This is the frame of a pair of locking pliers that set snaps. Datum: the jaw pivot, x rearward, y toward the palm.

- Fixed jaw: tang 5.3 mm thick, on 6.2 mm rivets at (-13.2, 11.4) and (15.9, 8.6), which load the frame with 6.5 and 4.3 kN.
- Moving jaw: 5.0 mm thick, on a rivet at the datum with a 6 mm shank on one side and a 5 mm tail on the other; 5.0 kN.
- Screw bush: 11 mm across, on the line y = 13, from x = 95.5 to 134.5. It is welded in and takes 3.9 kN rearward. From its front end to x = 123.5 it is slit right through, toward the palm and the underside, 5.4 mm wide, for the link's head.
- Link: 5 mm thick. Its round head, radius 4.8, travels on y = 13 from x = 99 to 118.5 and pushes toward +y with 1.7 kN. The link leaves through the underside.
- Return spring: hooks on near (65, 16.3), pulls forward with 15 N.

The palm takes 400 N. Damp air, oiled. 50,000 a year.

The frame must clamp a thin tang in front, hold a round bush behind and leave its underside open for the link. A channel does all three in one piece. At this volume it is blanked, pierced and formed from 1.5 mm C45 sheet, then hardened to 42 HRC and blackened. The bush is welded in before the hardening, so that quench and temper take in the weld, which would otherwise stay brittle.

The cheeks stand 5.3 mm apart on the tang, which leaves the moving jaw 0.15 mm on each side. The pivot's holes are 6.1 and 5.1 mm. On the smaller one, half of the 5.0 kN gives 2500 / (5 × 1.5) = 333 MPa.

From x = 21 to 75 the outside widens from 8.3 to 14 mm, ever more gently, because the link's push would bend a short step straight. Behind that, the round back has an inside radius of 5.5 mm and fits the bush.

A flat pressed into the back, 4.8 mm from the screw's line inside, gives the link's head its full width to bear on. It lies in the bush's slit. A tongue lanced from the back slopes inward and rearward, so the spring pulls its hook toward the root.

The model, in CadQuery:

```python
"""Fixed handle."""

import math

import cadquery as cq

SHEET = 1.5  # thickness
GAP = 2.65
CHEEK = GAP + SHEET  # from the middle plane, z = 0, to the outside of the cheeks; GAP is to their inside
RIVET_D, RIVET_HOLE = 6, 6.2
TAIL_D, CHEEK_PLAY = 5, 0.1  # a pivot rivet has the same play in both cheeks, and its shoulder bears on the far one, so that the joint stays free
JAW_TILT = 22  # the plane of the snap against the screw's axis
SCREW_Y = 13
TANG_RIVETS = [(-8, 15.5), (18, 2)]
TUBE = 7  # half the width of the fixed handle at the screw
BACK_Y = SCREW_Y + TUBE
FIXED_BACK = [(-28, 23.5, CHEEK), (21, 21.3, CHEEK), (27, 20.9, 5), (40, BACK_Y, 5.9), (55, BACK_Y, 6.6), (75, BACK_Y, TUBE), (136, BACK_Y, TUBE)]
FIXED_SIDE = [(-25, 26, 0), (-25, 9, 45), (-16.5, -16.7, 14), (40, -2.3, 60), (80, 2.3, 60), (119, 5.2, 8), (125, 10.5, 6), (132.5, 10.5, 1), (132.5, 26, 0)]
TAB_ROOT, TAB_WINDOW, TAB_LENGTH, TAB_WIDTH, TAB_ANGLE = (62, BACK_Y), 9, 8, 2.5, 40  # lanced from the back, for the spring
LINK_HEAD = 4.8
TRACK_Y = SCREW_Y + LINK_HEAD + SHEET  # a flat is pressed into the fixed handle's back, on which the head bears with its whole width
TRACK = [(87, BACK_Y + 0.5, 0), (93, TRACK_Y, 0), (119.5, TRACK_Y, 0), (124.5, BACK_Y + 0.5, 0)]
FIXED_GRIP = [(12, -8.5, 25.2, 9.7, 2, 9.7), (30, -7.3, 25.3, 9.8, 2, 9.8), (50, -5.6, 24, 9.8, 2, 9.8), (70, -3.6, 23.3, 9.7, 3, 9.7), (88, -1.5, 23.4, 9.6, 4.5, 9.6),
              (105, -0.3, 24.1, 9.6, 5.5, 9.6), (120, 0.5, 24.7, 9.6, 6, 9.6)]
MID = max(row[3] for row in FIXED_GRIP)  # half the width of the grip that slides over this handle; the holes in the cheeks are cut so far from the middle plane


def outline(corners):
    """A closed polyline with rounded corners, from a sharp first one."""
    points = [cq.Vector(x, y) for x, y, _ in corners]
    line = cq.Workplane("XY").moveTo(points[0].x, points[0].y)
    for i in range(1, len(corners)):
        corner, radius = points[i], corners[i][2]
        if not radius:
            line = line.lineTo(corner.x, corner.y)
            continue
        back = (points[i - 1] - corner).normalized()
        ahead = (points[(i + 1) % len(points)] - corner).normalized()
        half_angle = back.getAngle(ahead) / 2
        setback = radius / math.tan(half_angle)
        start = corner + back * setback
        middle = corner + (back + ahead).normalized() * (radius / math.sin(half_angle) - radius)
        end = corner + ahead * setback
        line = line.lineTo(start.x, start.y).threePointArc((middle.x, middle.y), (end.x, end.y))
    return line.close()


def through(corners, width=4 * MID):
    """An outline, carried across the middle plane; through the whole tool, if no width is given."""
    return outline(corners).extrude(width / 2, both=True)


def channel(rows, wall=0, depth=40):
    """The solid inside a round-backed channel, wall in from its outside; it opens toward -y and has the link's track."""
    sections = []
    for x, y, half in rows:
        r = half - wall
        section = (
            cq.Workplane(cq.Plane(origin=(x, y, 0), xDir=(0, -1, 0), normal=(1, 0, 0)))
            .moveTo(half, r)
            .threePointArc((half - r, 0), (half, -r))
            .lineTo(half + depth, -r)
            .lineTo(half + depth, r)
            .close()
        )
        sections.append(section.val())
    solid = cq.Workplane(obj=cq.Solid.makeLoft(sections, True))
    return solid.cut(through(TRACK).translate((0, -wall, 0)))


def pressing(rows, corners):
    return channel(rows).intersect(through(corners)).cut(channel(rows, SHEET))


def pivot_hole():
    """The shank's hole in the near cheek, the tail's in the far one."""
    tail = cq.Workplane("XY").cylinder(2 * MID, (TAIL_D + CHEEK_PLAY) / 2)
    shank = cq.Workplane("XY").circle((RIVET_D + CHEEK_PLAY) / 2).extrude(MID)
    return tail.union(shank)


def spring_tab():
    return (
        cq.Workplane("XY")
        .box(TAB_LENGTH, SHEET, TAB_WIDTH, centered=(False, False, True))
        .translate((0, -SHEET, 0))
        .rotate((0, 0, 0), (0, 0, 1), -TAB_ANGLE)
        .translate((*TAB_ROOT, 0))
    )


cheek_holes = (
    cq.Workplane("XY")
    .transformed(rotate=(0, 0, JAW_TILT))
    .pushPoints(TANG_RIVETS)
    .cylinder(2 * MID, RIVET_HOLE / 2)
)
window = (
    cq.Workplane("XY", origin=(*TAB_ROOT, 0))
    .box(TAB_WINDOW, 4 * SHEET, TAB_WIDTH, centered=(False, True, True))
)

result = (
    pressing(FIXED_BACK, FIXED_SIDE)
    .cut(cheek_holes)
    .cut(pivot_hole())
    .cut(window)
    .union(spring_tab())
)
```
